Position sensors on a linear actuator must be movable anywhere along its side and clamp there without drilling. This is the piece that they clamp to.

Sizes in mm; x = 0 is the rail's far end and z = 0 the machine bed:

- It mounts on the end pieces' sides, a common plane, with one M3 screw at x −6 and one at x 979, both at z 25. The threads are 6 deep and the heads 5.6 across.
- Sensors hang on nut plates 38 × 9.6 × 3, with M3 screws that point toward the actuator and end 0.2 past the plate's back.
- The sensors' mounting face is 10 out from the mounting plane.
- Room: z 14 to 36, x −14 to 1,000.
- Load: three sensors, under 0.1 kg each.
- 800 a year, half of them as spares.

A constant section nearly a metre long, with a slot that holds a nut, is an extrusion. 6063 extrudes cleanly, and after sawing only two holes are drilled.

The section is 10 × 16. Its chamber is 10.4 high and 5.2 deep, so a 9.6 × 3 nut plate slides freely but can't turn. The 5 mm mouth passes M3 screws and leaves lips 1.8 thick for the plate to pull against.

The M3 head, at 5.6, doesn't fit through that mouth. At both fixing holes the front is therefore opened to 6.5, and the head sits on the 3 mm back. An M3 × 8 screw then enters the 6 mm thread by 5. Its head is 2.4 high and leaves 2.8 of the chamber's depth, so a 3 mm nut plate can't pass it: the plates go in before the second screw, and to add one later, a screw comes out.

It is 998 long, from x −13 to 985, so it reaches past both screws. Between them it sags about 0.2 mm under its own weight, and under 0.5 mm with all three sensors at the middle, which a slotted sensor tolerates.

The model, in build123d:

```python
"""Sensor rail. y = 0 is the mounting plane, and the front faces -y; z = 0 is the middle of the slot, 25 above the machine bed."""

from build123d import *

CLEAR = {3: 3.4, 4: 4.5, 5: 5.5}  # clearance holes
RAIL_L = 970
PLATE_T = 14
SENSOR_Z = 25
PLATE_SIDE_X = -6
BLOCK_SIDE_HOLES = [(9, SENSOR_Z), (16, SENSOR_Z), (12.5, 42)]
TRACK_X = (1 - PLATE_T, RAIL_L + 15)
TRACK_HOLES = (PLATE_SIDE_X, RAIL_L + BLOCK_SIDE_HOLES[0][0])
TRACK_W, TRACK_H, TRACK_BACK, TRACK_LIP, TRACK_ROOM, TRACK_MOUTH, TRACK_R, TRACK_ACCESS = 10, 16, 3, 1.8, 10.4, 5, 0.5, 6.5


def at(point, normal):
    """The place of a hole's mouth or a screw's head."""
    return Plane(origin=point, z_dir=normal).location


def across(x):
    """The sketch plane across the axis at x, in y and z."""
    return Plane.YZ.offset(x)


TRACK_HALF = [(0, TRACK_H / 2), (-TRACK_W, TRACK_H / 2), (-TRACK_W, TRACK_MOUTH / 2), (TRACK_LIP - TRACK_W, TRACK_MOUTH / 2),
              (TRACK_LIP - TRACK_W, TRACK_ROOM / 2), (-TRACK_BACK, TRACK_ROOM / 2)]


def track_section():
    with BuildSketch() as section:
        Polygon(*TRACK_HALF, *[(y, -z) for y, z in reversed(TRACK_HALF)], align=None)
        fillet(section.vertices(), TRACK_R)
    return section.sketch


with BuildPart() as track:
    with BuildSketch(across(TRACK_X[0])):
        add(track_section())
    extrude(amount=TRACK_X[1] - TRACK_X[0])
    with Locations(*[at((x, -TRACK_W, 0), (0, -1, 0)) for x in TRACK_HOLES]):
        CounterBoreHole(CLEAR[3] / 2, TRACK_ACCESS / 2, TRACK_W - TRACK_BACK)

result = track.part
```
